Customers bolt their test objects to the round top of a motion platform. Design this top. Datum: its centre, on the upper face.

- At least 700 mm across, flat, with nothing standing above the face.
- Payload: 150 kg, plus 736 N sideways. It is held by M8 screws at the corners of a 200 mm and a 380 mm square, both centred and parallel to the front.
- Below are three steel rails, 40 mm wide, in a triangle. Their centre lines lie 223.6 mm from the centre, one at the front and the others turned by 120°.
- Each rail has three M6 threads: in its middle and 200 mm to either side.
- The top moves with the payload, so mass counts.
- People stand beside it and lean over the edge.
- 50 a year.

A disc of aluminium 6061 weighs a third of a steel one of the same size. It is cut by laser, then chamfered, countersunk and tapped; 50 a year need no tooling. It is painted.

I make it 800 mm across and 12 mm thick, about 16 kg. If the whole payload stood at the centre, with the rails about 250 mm away, I estimate that it would sag 0.4 mm. At 8 mm thick it would sag 3.4 times as much. The thickness also gives the M8 threads 12 mm of grip, 1.5 times their diameter, which aluminium needs.

The payload threads go right through. Their edges stay at least 9 mm clear of the rails, so a long screw doesn't strike one. Nine M6 screws hold the disc to the rails, in countersinks of 13.6 mm that sink their heads below the face. A 1 mm chamfer breaks the upper edge for the people who lean over it.

The model, in build123d:

```python
"""Table."""

import math
from build123d import *

CLEARANCE = {3: 3.2, 4: 4.5, 5: 5.5, 6: 6.6, 8: 9}
CORNERS = (0, 120, 240)  # the three rails below, in degrees from the front one
MITRE = 30
TABLE_D = 800
TABLE_T = 12
TABLE_EDGE = 1
TABLE_SCREW_X, TABLE_SINK_D = (-200, 0, 200), 13.6
PAYLOAD_SQUARES = (200, 380)  # M8 at the corners of two squares, all clear of the rails below
TOP_R, TOP_END, TOP_TUBE = 366, 140, (40, 40, 3)
TOP_SIDE_R = TOP_R * math.sin(math.radians(MITRE)) + TOP_END / 2 * math.cos(math.radians(MITRE))
HIGH = (Align.CENTER, Align.CENTER, Align.MAX)


def drill(d, depth, lead_in=0.0):
    """A hole down from each of the current locations."""
    Cylinder(d / 2, depth, align=HIGH, mode=Mode.SUBTRACT)
    if lead_in:
        Cone(d / 2, d / 2 + lead_in, lead_in, align=HIGH, mode=Mode.SUBTRACT)


def square_of(pitch, x0=0.0):
    return [(x0 + x * pitch / 2, y * pitch / 2) for x, y in ((1, 1), (-1, 1), (-1, -1), (1, -1))]


def spun(turn, x, y):
    point = Vector(x, y).rotate(Axis.Z, turn)
    return point.X, point.Y


TOP_RAIL_R = TOP_SIDE_R - TOP_TUBE[0] / 2
TABLE_SCREWS = [spun(turn, x, -TOP_RAIL_R) for turn in CORNERS for x in TABLE_SCREW_X]
PAYLOAD_HOLES = [hole for pitch in PAYLOAD_SQUARES for hole in square_of(pitch)]

with BuildPart() as table:
    Cylinder(TABLE_D / 2, TABLE_T, align=HIGH)
    chamfer(table.edges().group_by(Axis.Z)[-1], TABLE_EDGE)
    with Locations(*TABLE_SCREWS):
        drill(CLEARANCE[6], TABLE_T, (TABLE_SINK_D - CLEARANCE[6]) / 2)
    with Locations(*PAYLOAD_HOLES):
        drill(8, TABLE_T)

result = table.part
```
